- Links a robot's front axle to its body: steers about a vertical axis and rolls about a second one.
- Datum: steering axis, at the lower bush's thrust face; z up.
- Bushes in the body: bore 20 mm from z 0 to 11.5, bore 18 mm from z 14.5 to 26.5. A nut above holds the post, with 0.1 mm of end play. Between the bushes, from z 11.5 to 14, an O-ring of 20 × 1.8 mm seals on the post.
- Roll axis: crosses at z −12.5 and rises forward by 12°. Bush flanges on the axle stand 27.6 mm apart along it, from 16.6 mm behind to 11 mm ahead. The ears that hold the bushes rise 7.5 mm over the axis. The pin is 8 mm.
- Stops: 40° of steer against lugs on the body, which reach down to z −2.5 between radii of 15.2 and 19.5 mm, 27 N m; 23° of roll on a deck 8 mm under the roll axis.
- Load: 620 N, fore and aft, at z −122.
- Four cables pass from axle to body; plugs 9.9 × 5 mm.
- Splashed with water. 60 a year.

620 N acting 128 mm below the middle of the lower bush gives 79 N m. The cables need a hollow post, and a 13 mm bore passes their plugs. In a 20 mm journal that leaves a bending stress of about 123 MPa, roughly half the yield of 303 stainless, which also needs no coating on its journals.

The post is turned, with journals for 20 and 18 mm and an M17 × 1 thread on top. The nut draws up on a shoulder, so the end play is set by length and not by feel. The foot is then milled from the same bar, which leaves no joint at the highest moment.

The foot is 27.5 mm long between the bush flanges and takes the pin as a press fit. Its wings land on the deck at 23° of roll. A tail 19 mm wide meets the steering lugs, and the cables leave through it by a slot of 14.8 × 7 mm.

The part in build123d (millimetres):

```python
"""Steering yoke. z from the floor, about the steering axis."""

import math
from build123d import *

LEAN = 12  # the front axle leans back by this angle, so the roll axis rises forward by it
ROLL_LOCK = 23
AXLE_LEAD = 8  # the front wheels run this far ahead of the steering axis
WHEEL_D = 71
LEAD_IN = 0.4
AXLE_PIN_GRIP = 0.03  # interference of the roll pin, which is ground to suit the bushes that run on it
DECK_Z = 66
ROLL_Z = 74
ROLL_PIN = (7.98, 40)
YOKE_BACK, YOKE_FRONT, YOKE_HALF, KEEL_R = -9, 18.5, 13, 6.5
WING_Z = ROLL_Z - (ROLL_Z - DECK_Z - YOKE_HALF * math.sin(math.radians(ROLL_LOCK))) / math.cos(math.radians(ROLL_LOCK))
EAR_R = 7.5
LOWER_BUSH, UPPER_BUSH = (20, 23, 11.5, 30), (18, 20, 12, 26)
THRUST_Z, UPPER_SEAT_Z, END_PLAY = 122, 147.5, 0.1
RING_ROOM = 2.5
POST_BORE = 13
POST_MOUTH = 0.5
POST_FOOT_D = 25
POST_FLOOR = 116
POST_THREAD, POST_RELIEF = 17, (15.6, 1.6)
YOKE_TOP, TAIL_HALF = 114, 9.5
OUTLET = (14.8, 7)
OUTLET_Z = 83.5
NUT_H = 5
AXLE = Pos(AXLE_LEAD, 0, WHEEL_D / 2) * Rot(0, -LEAN, 0)  # the front axle, seen from the steering axis
FORWARD = Location(Plane.YZ)
DOWN = (Align.CENTER, Align.CENTER, Align.MAX)
UP = (Align.CENTER, Align.CENTER, Align.MIN)


def spot(frame, x, y, z):
    """A point of a frame, in the frame's parent."""
    return tuple((frame * Pos(x, y, z)).position)


def way(frame, x, y, z):
    """A direction of a frame, in the frame's parent."""
    return tuple((Vector(spot(frame, x, y, z)) - frame.position).normalized())


def outline(corners):
    """A face through corners (x, y) or (x, y, radius)."""
    if sum(a[0] * b[1] - b[0] * a[1] for a, b in zip(corners, corners[1:] + corners[:1])) < 0:
        corners = corners[::-1]
    face = Face(Wire.make_polygon([c[:2] for c in corners]))
    for x, y, r in (c for c in corners if len(c) == 3):
        face = face.fillet_2d(r, [face.vertices().sort_by_distance((x, y, 0))[0]])
    return face


def both_sides(half):
    """The corners of a symmetric outline from those of its right half, bottom to top."""
    return [*half, *((-c[0], *c[1:]) for c in half[::-1] if c[0])]


def pad(back, front, half, r=0):
    """A rectangle that is symmetric about the x axis."""
    return outline([(x, y, r) if r else (x, y) for x, y in ((back, -half), (front, -half), (front, half), (back, half))])


def slab(face, low, high, mode=Mode.ADD, frame=Location()):
    """Extrudes a face from z = low to z = high of a frame."""
    extrude(frame * Pos(0, 0, low) * face, high - low, dir=way(frame, 0, 0, 1), mode=mode)


def turned(profile, mode=Mode.ADD):
    """Revolves corners (r, z) about z."""
    revolve(Plane.XZ * outline(profile), Axis.Z, mode=mode)


def at(points, z, frame=Location()):
    """Places on the plane z of a frame, for holes that go down from there."""
    return Locations(*[frame * Pos(x, y, z) for x, y in points])


def bore(d, depth, lead=0):
    Cylinder(d / 2, depth, align=DOWN, mode=Mode.SUBTRACT)
    if lead:
        Cone(d / 2, d / 2 + lead, lead, align=DOWN, mode=Mode.SUBTRACT)


def ring(inside, outside, height):
    with BuildPart() as piece:
        Cylinder(outside / 2, height, align=UP)
        Cylinder(inside / 2, height, align=UP, mode=Mode.SUBTRACT)
    return piece.part


RING_Z = THRUST_Z + LOWER_BUSH[2]
NUT_Z = UPPER_SEAT_Z + (UPPER_BUSH[1] - UPPER_BUSH[0]) / 2 + END_PLAY
POST_TOP = NUT_Z + NUT_H


def post_profile():
    """From the top down: thread, the nut's shoulder, the upper journal, a lead-in for the O-ring, the lower journal."""
    r, (upper, lower), step = POST_THREAD / 2, (bush[0] / 2 - 0.015 for bush in (UPPER_BUSH, LOWER_BUSH)), RING_Z + RING_ROOM - END_PLAY
    return [(r - 0.6, POST_TOP), (r, POST_TOP - 0.6), (r, NUT_Z), (upper, NUT_Z), (upper, step), (lower - LEAD_IN, step), (lower, step - 0.6), (lower, THRUST_Z)]


def yoke_section():
    """The head as seen along the roll axis: a keel round the pin, and wings that stop on the axle's deck."""
    with BuildSketch() as section:
        add(outline(both_sides([(YOKE_HALF, WING_Z), (YOKE_HALF, 100)])))
        with Locations((0, ROLL_Z)):
            Circle(KEEL_R)
        fillet([v for v in section.vertices() if abs(v.Y - WING_Z) < 0.01 and abs(v.X) < KEEL_R], 6.2)
    return section.sketch


def yoke_collar():
    """The post's foot, which bears on the lower bush's flange, with the tail that meets the steering stops."""
    with BuildSketch() as collar:
        Circle(POST_FOOT_D / 2)
        add(pad(-25, 0, TAIL_HALF))
        fillet([v for v in collar.vertices() if -POST_FOOT_D / 2 < v.X < -1 and abs(v.Y) > 1], 5.2)
    return collar.sketch


OUTLET_FACE = AXLE * FORWARD * Pos(0, OUTLET_Z, YOKE_BACK)
OUTLET_L = 18


def outlet_outline(grow=0):
    with BuildSketch() as outlet:
        SlotOverall(OUTLET[0] + 2 * grow, OUTLET[1] + 2 * grow)
    return outlet.sketch


with BuildPart() as yoke:
    slab(pad(-25, 25, 25), 95, YOKE_TOP)
    slab(yoke_collar(), YOKE_TOP, THRUST_Z)
    slab(yoke_section(), YOKE_BACK, YOKE_FRONT + 5, Mode.INTERSECT, AXLE * FORWARD)
    turned([(0, POST_TOP), *post_profile(), (0, THRUST_Z)])
    add(Pos(0, 0, NUT_Z) * ring(POST_RELIEF[0], POST_THREAD, POST_RELIEF[1]), mode=Mode.SUBTRACT)
    slab(outline(both_sides([(20, 60), (20, ROLL_Z + EAR_R + 1.2)])), YOKE_FRONT, YOKE_FRONT + 20, Mode.SUBTRACT, AXLE * FORWARD)
    with at([(0, ROLL_Z)], YOKE_FRONT, AXLE * FORWARD):
        bore(ROLL_PIN[0] - AXLE_PIN_GRIP, YOKE_FRONT - YOKE_BACK)
    with at([(0, 0)], POST_TOP):
        bore(POST_BORE, POST_TOP - POST_FLOOR, POST_MOUTH)
    slab(outlet_outline(), 0, OUTLET_L, Mode.SUBTRACT, OUTLET_FACE)

result = yoke.part
```
